Between the two rotors of the drone a thin steel tube stands bare, and we want its upper part covered. The tube is 3.99 mm in diameter and turns at up to 2,100 rpm.

Measured from the top of the sleeve that covers the tube's lower part, which is 5.5 mm across, the tube ends at 22.3 mm. At 23 mm begins the upper rotor's head, 5.5 mm across there, and it turns the opposite way. The cover carries no load, but it may touch the head now and then, and must not brake it or score it. It goes on from above before the head is fitted. We need 5 a year.

The cover may rub on a head that turns against it, so I choose acetal, which slides dry on metal and doesn't scratch it.

It is a length of rod, faced and drilled from both ends, 22.3 mm long. It rests on the sleeve below and ends level with the tube, 0.7 mm short of the head. It needs no fastening, because the head keeps it on.

The outside is 5.5 mm, flush with both neighbours. The bore is 4.1 mm, about 0.05 mm clear of the tube all round: it slips on by hand and doesn't rattle much. That leaves a wall of 0.7 mm, enough to drill without splitting. The lower end has a 0.3 mm chamfer where it meets the other sleeve.

The model, in CadQuery:

```python
"""Upper sleeve, drawn upside down: z = 0 is the chamfered lower end, which rests on the other sleeve, and the head's end is at z = -22.3."""

import cadquery as cq

SLEEVE_D = 5.5
SLEEVE_BORE = 4.1
HEAD_Z = 175
BUSH_FLANGE_T = 0.5
NECK_TOP, END_PLAY = 152, 0.2
OUTER_TOP = HEAD_Z - END_PLAY - BUSH_FLANGE_T  # the tube's top end: the flange of a bush in the tube, and the end play, lie between it and the head
UPPER_SLEEVE_L = OUTER_TOP - NECK_TOP


def turned(profile):
    """A round piece, from the (diameter, z) corners of its half section."""
    return (
        cq.Workplane("XZ")
        .polyline([(d / 2, z) for d, z in profile])
        .close()
        .revolve(360, (0, 0), (0, 1))
    )


UPPER_SLEEVE_PROFILE = [(SLEEVE_D - 0.6, 0), (SLEEVE_D, -0.3), (SLEEVE_D, -UPPER_SLEEVE_L)]


def bored(profile, d):
    """A turned outside with a hole right through."""
    return turned([(d, profile[0][1]), *profile, (d, profile[-1][1])])


result = bored(UPPER_SLEEVE_PROFILE, SLEEVE_BORE)
```
